The body of a robot's wrist turns in a fork and carries the last reducer. Datum: the wrist centre, y along the bend axis, the hand pointing to −z.

On the +y side it is driven by a reducer output at y = 27: pilot Ø38 × 2, six M4 and two 4 mm pins on Ø27. The Ø63 case behind that output stands still. On the −y side a bearing trunnion seats at y = −38, with a Ø36 spigot 7 mm long and four M4 on Ø46.

The hand's reducer seats at z = −48: flange Ø68, cap Ø44, eight M3 on Ø61. Its output carries a Ø67 disc, from z = −82 to −96. Two mitre gears, 32 mm across, mesh at the centre in grease.

The fork's cheeks are 84 mm apart and its rear wall is 98 mm back, at x = 98; the swing is ±130° from the hand pointing to −x. A 5 mm key sets each axis to zero: one through a slot in the +y cheek, from z = −46 down, the other through a slot in the disc's rim, toward +x. Peak torque is 43 Nm about y and 18 Nm about z. We need 300 a year.

Two bores that cross at a right angle make this a cored casting: A356, sand cast round one L-shaped core and milled from three sides. Aluminium keeps weight off the end of the arm.

The gears run in bores of 36 and 35 mm, which leave 1.4 to 2 mm round their teeth. Two M6 plugs on opposite sides fill and drain the grease.

The bend reducer's screws go in from inside, through a 6 mm wall. At 43 Nm each of the six carries 43 / 0.0135 / 6 = 530 N, and the pins keep the angle. Beyond that joint a 67 mm circle is cut out of the body, to clear the standing case.

The collar is 79 mm wide, 2.5 mm from each cheek. The end is 77 mm across and stops at z = −94. At 130° its corner comes back to x = 90, 8 mm from the fork's wall.

The part in build123d (millimetres):

```python
"""Wrist body."""

import math
from functools import cache
from typing import NamedTuple
from build123d import *

HAND = 102
DRAFT = 1.5
STOCK = 3
LEAD_IN = 1
PITCH = {3: 0.5, 4: 0.7, 5: 0.8, 6: 1, 8: 1.25, 10: 1.5, 12: 1.75, 16: 2}
TAP_DRILL = {3: 2.5, 4: 3.3, 5: 4.2, 6: 5, 8: 6.8, 10: 8.5, 12: 10.2, 16: 14}
CLEARANCE = {3: 3.4, 4: 4.5, 5: 5.5, 6: 6.6, 8: 9, 16: 18}
COUNTERBORE = {3: 6, 4: 8, 8: 16}
DRILL_POINT = 140
DOWEL_D = 6
DOWEL_DEPTH = 9
NOTCH_WIDTH, NOTCH_LENGTH = 5, 10  # each axis is at zero when a 5 mm key drops into its two notches


def polar(radius, angle):
    return radius * math.cos(math.radians(angle)), radius * math.sin(math.radians(angle))


def ring(count, circle, start=0):
    """Evenly spaced places on a pitch circle."""
    return tuple(polar(circle / 2, start + 360 * k / count) for k in range(count))


class Bolts(NamedTuple):
    """A set of screws: thread, length, the thickness under their heads, and their places on the joint face."""
    d: int
    length: float
    grip: float
    spots: tuple

    @property
    def thread_depth(self):
        return round(self.length - self.grip + 2 * PITCH[self.d], 1)

    @property
    def drill_depth(self):
        return round(self.thread_depth + 2 * PITCH[self.d], 1)


FORK_R = 52
FORK_SIDE = 60
CHEEK_Y = 42


class StrainWave(NamedTuple):
    ratio: float
    output_d: float
    case_d: float
    flange_d: float
    flange_z: float
    cap_d: float
    cap_z: float
    shoulder_z: float
    shaft_z: float
    case: Bolts
    output: Bolts
    dowels: tuple


PITCH_WAVE = StrainWave(80, 38, 63, 79, 22, 46, 31, 32, 49, Bolts(4, 12, 6, ring(6, 71, 30)), Bolts(4, 12, 6, ring(6, 27)), ring(2, 27, 90))  # size 17
TURN_WAVE = StrainWave(50, 47, 53, 68, 28, 44, 42, 55, 69, Bolts(3, 16, 8, ring(8, 61, 22.5)), Bolts(3, 16, 10, ring(8, 40, 22.5)), ((-20, 0),))  # size 14
WAVE_DOWEL = (4, 11)
DIAMOND_SHANK = 5.3
WAVE_PILOT = 2
PITCH_Y, TURN_Z = 27, -84  # their output faces, from the wrist centre
WRIST_R, WRIST_NEAR, WRIST_BORE, WRIST_END, WRIST_CLEARING = 31, -38, 36, -94, 67
WRIST_OUTLINE = ((0, -8), (24, -8), (38.5, -37, 6), (38.5, WRIST_END - STOCK), (0, WRIST_END - STOCK))  # radius and z
WRIST_COLLAR = ((-26, 24, 24, 22), (-42, 42, 39.5, 20), (-63, 42, 39.5, 20), (-70, 36, 36, 33))  # z, half length, half width, corner radius
GEAR_PLUG = Bolts(6, 6, 0, ((0, 0),))  # one on each side of the mitre gears' room, to fill and to drain it
TRUNNION_BOLTS = Bolts(4, 30, 21, ring(4, 46, 45))
FLANGE_BOSS_D = 50
FLANGE_RECESS = (25, 6)


def near(y, x=0, z=0):
    """A face at y that looks to -y."""
    return Plane((x, y, z), x_dir=(1, 0, 0), z_dir=(0, -1, 0))


def far(y, x=0, z=0):
    """A face at y that looks to +y."""
    return Plane((x, y, z), x_dir=(1, 0, 0), z_dir=(0, 1, 0))


def level(z, x=0, y=0):
    return Plane((x, y, z), x_dir=(1, 0, 0), z_dir=(0, 0, 1))


def back(plane, z=0):
    """The face z along a plane's normal that looks the other way."""
    return Plane(plane.offset(z).origin, x_dir=plane.x_dir, z_dir=-plane.z_dir)


def on(plane, spot):
    """The plane with its origin moved to a spot on it."""
    return Plane(plane.from_local_coords(spot), x_dir=plane.x_dir, z_dir=plane.z_dir)


def spun(plane, angle):
    return Plane(plane.location * Rot(0, 0, angle))


def upright(angle, radius, z):
    """A face that looks away from the z axis."""
    return Plane((*polar(radius, angle), z), x_dir=(0, 0, 1), z_dir=(*polar(1, angle), 0))


class Notch(NamedTuple):
    """Half of an axis's zero mark: it lies under a face, from a radius outward along the face's x."""
    face: Plane
    radius: float
    depth: float


PITCH_AXIS, TURN_AXIS = far(PITCH_Y), level(TURN_Z)  # the output faces of the bend's and the hand's reducer
FLANGE_FACE = back(Plane.XY, -HAND - TURN_Z)  # in the tool flange
SIDES = (far(FORK_SIDE), near(-FORK_SIDE))
TRUNNION_FACE, GEAR_PORTS = near(WRIST_NEAR), tuple(upright(angle, WRIST_R, 0) for angle in (0, 180))
ZERO_5 = (Notch(spun(SIDES[0], 90), FORK_R - 6, FORK_SIDE - CHEEK_Y), Notch(spun(far(WRIST_COLLAR[1][2]), 90), FORK_R - 6, 2))
ZERO_6 = (Notch(back(level(WRIST_END)), FLANGE_BOSS_D / 2 + 2, 3), Notch(FLANGE_FACE.offset(-FLANGE_RECESS[1]), FLANGE_BOSS_D / 2 + 2, 5))


def turned(points, plane=Plane.XY):
    """A solid of revolution about the plane's normal, from (radius, height) corners; a third number rounds that corner."""
    with BuildPart() as solid:
        revolve(outline(points, Plane.XZ), Axis.Z)
    return plane.location * solid.part


def outline(points, plane=Plane.XY):
    """A polygon; a third number at a corner is its radius."""
    with BuildSketch() as sketch:
        Polygon(*(point[:2] for point in points), align=None)
        for x, y, radius in (point for point in points if len(point) > 2 and point[2]):
            fillet(sketch.vertices().sort_by_distance((x, y, 0))[0], radius)
    face = sketch.face()
    return plane.location * (face if face.normal_at().Z > 0 else -face)


def stadium(radius, length):
    """A slot that runs from the origin along x."""
    with BuildSketch() as sketch:
        with Locations((length / 2, 0)):
            SlotCenterToCenter(length, 2 * radius)
    return sketch.face()


def rod(d, start, end, plane=Plane.XY):
    return Solid.make_cylinder(d / 2, abs(end - start), plane.offset(min(start, end)))


def drafted(face, plane, above, below=0, edge_above=0, edge_below=0, draft=DRAFT):
    """A cast body that is widest on the plane, its parting, and tapers away from it, with rounded end edges."""
    with BuildPart() as body:
        if below:
            extrude(face, below, taper=draft)
            mirror(about=Plane.XY, mode=Mode.REPLACE)
        extrude(face, above, taper=draft)
        for end, radius in ((-1, edge_above), (0, edge_below)):
            if radius:
                fillet(body.faces().sort_by(Axis.Z)[end].edges(), radius)
    return plane.location * body.part


def each(solid, plane, spots):
    return [on(plane, spot).location * solid for spot in spots]


def tapped(bolts, plane, through=0):
    """Tapped holes under a face: blind, with the tap drill's end, or through a thickness."""
    r, core = bolts.d / 2, TAP_DRILL[bolts.d] / 2
    tip = bolts.drill_depth + core / math.tan(math.radians(DRILL_POINT / 2))
    blind = ((0, 0), (r, 0), (r, -bolts.thread_depth), (core, -bolts.thread_depth), (core, -bolts.drill_depth), (0, -tip))
    return each(rod(bolts.d, -through, 0) if through else turned(blind), plane, bolts.spots)


def cleared(bolts, plane, sunk=0):
    """Clearance holes above a joint face, with counterbores of that depth."""
    holes = each(rod(CLEARANCE[bolts.d], 0, bolts.grip), plane, bolts.spots)
    return holes + (each(rod(COUNTERBORE[bolts.d], bolts.grip, bolts.grip + sunk), plane, bolts.spots) if sunk else [])


def dowel_holes(plane, spots, depth=DOWEL_DEPTH, d=DOWEL_D):
    """Reamed, with room for the reamer's lead."""
    r, drilled = d / 2, round(d - 0.2, 1) / 2
    return each(turned(((0, 0), (r, 0), (r, -depth), (drilled, -depth), (drilled, -depth - 1), (0, -depth - 1 - d / 6))), plane, spots)


def notch_outline(notch):
    return Pos(notch.radius + NOTCH_WIDTH / 2, 0) * stadium(NOTCH_WIDTH / 2, NOTCH_LENGTH)


def zero_notch(notch):
    return drafted(notch_outline(notch), notch.face.offset(-notch.depth), notch.depth, draft=0)


def bore(d, depth, plane, lead=LEAD_IN):
    """A bore under a face, with its lead-in chamfer."""
    return turned(((0, 0), (d / 2 + lead, 0), (d / 2, -lead), (d / 2, -depth), (0, -depth)), plane)


@cache
def wrist_body_skin():
    with BuildPart() as wrist:
        loft([outline(((x + 0.8, 0), (x, y, r), (-x, y, r), (-x - 0.8, 0), (-x, -y, r), (x, -y, r)), level(z)) for z, x, y, r in WRIST_COLLAR], ruled=True)
        add(turned(WRIST_OUTLINE))
        add(turned(((0, WRIST_NEAR - STOCK), (WRIST_R - 1, WRIST_NEAR - STOCK), (WRIST_R, 0), (WRIST_R - 0.8, PITCH_Y + WAVE_PILOT + STOCK),
                    (0, PITCH_Y + WAVE_PILOT + STOCK)), far(0)))
    return wrist.part


@cache
def wrist_body_room():
    """The rough bores of axis 6 and of the bevel gears."""
    seat, rough = TURN_Z + TURN_WAVE.flange_z + TURN_WAVE.case.grip - STOCK, TURN_WAVE.flange_d / 2 - 2
    with BuildPart() as room:
        add(turned(((0, WRIST_END - STOCK), (rough, WRIST_END - STOCK), (rough, seat, 3), (WRIST_BORE / 2 - 0.5, seat), (WRIST_BORE / 2 - 0.5, -2, 4), (0, -2))))
        add(turned(((0, WRIST_NEAR - STOCK), (WRIST_BORE / 2 - STOCK, WRIST_NEAR - STOCK), (WRIST_BORE / 2 - STOCK, 12, 3), (0, 12)), far(0)))
    return room.part


seat, output = back(TURN_AXIS, TURN_WAVE.flange_z + TURN_WAVE.case.grip), PITCH_AXIS.offset(WAVE_PILOT)
with BuildPart() as wrist:
    add(wrist_body_skin())
    add(wrist_body_room(), mode=Mode.SUBTRACT)
    split(bisect_by=level(WRIST_END), keep=Keep.TOP)
    add([rod(TURN_WAVE.flange_d + 1, 0, 50, seat), bore(TURN_WAVE.cap_d, 7, seat, 0.5), *tapped(TURN_WAVE.case, seat)], mode=Mode.SUBTRACT)
    add([rod(WRIST_CLEARING, 0, 15, output), bore(PITCH_WAVE.output_d, WAVE_PILOT, output, 0.5), *cleared(PITCH_WAVE.output, back(PITCH_AXIS))], mode=Mode.SUBTRACT)
    add([rod(WRIST_CLEARING, 0, 15, TRUNNION_FACE), bore(WRIST_BORE, PITCH_Y - PITCH_WAVE.output.grip - WRIST_NEAR, TRUNNION_FACE, 0.5)], mode=Mode.SUBTRACT)
    add(dowel_holes(PITCH_AXIS, PITCH_WAVE.dowels, DIAMOND_SHANK, WAVE_DOWEL[0]), mode=Mode.SUBTRACT)
    add([*tapped(TRUNNION_BOLTS, TRUNNION_FACE), *(rod(GEAR_PLUG.d, WRIST_BORE / 2 - WRIST_R - 1, 1, port) for port in GEAR_PORTS)], mode=Mode.SUBTRACT)
    add([zero_notch(ZERO_5[1]), zero_notch(ZERO_6[0])], mode=Mode.SUBTRACT)

result = wrist.part
```
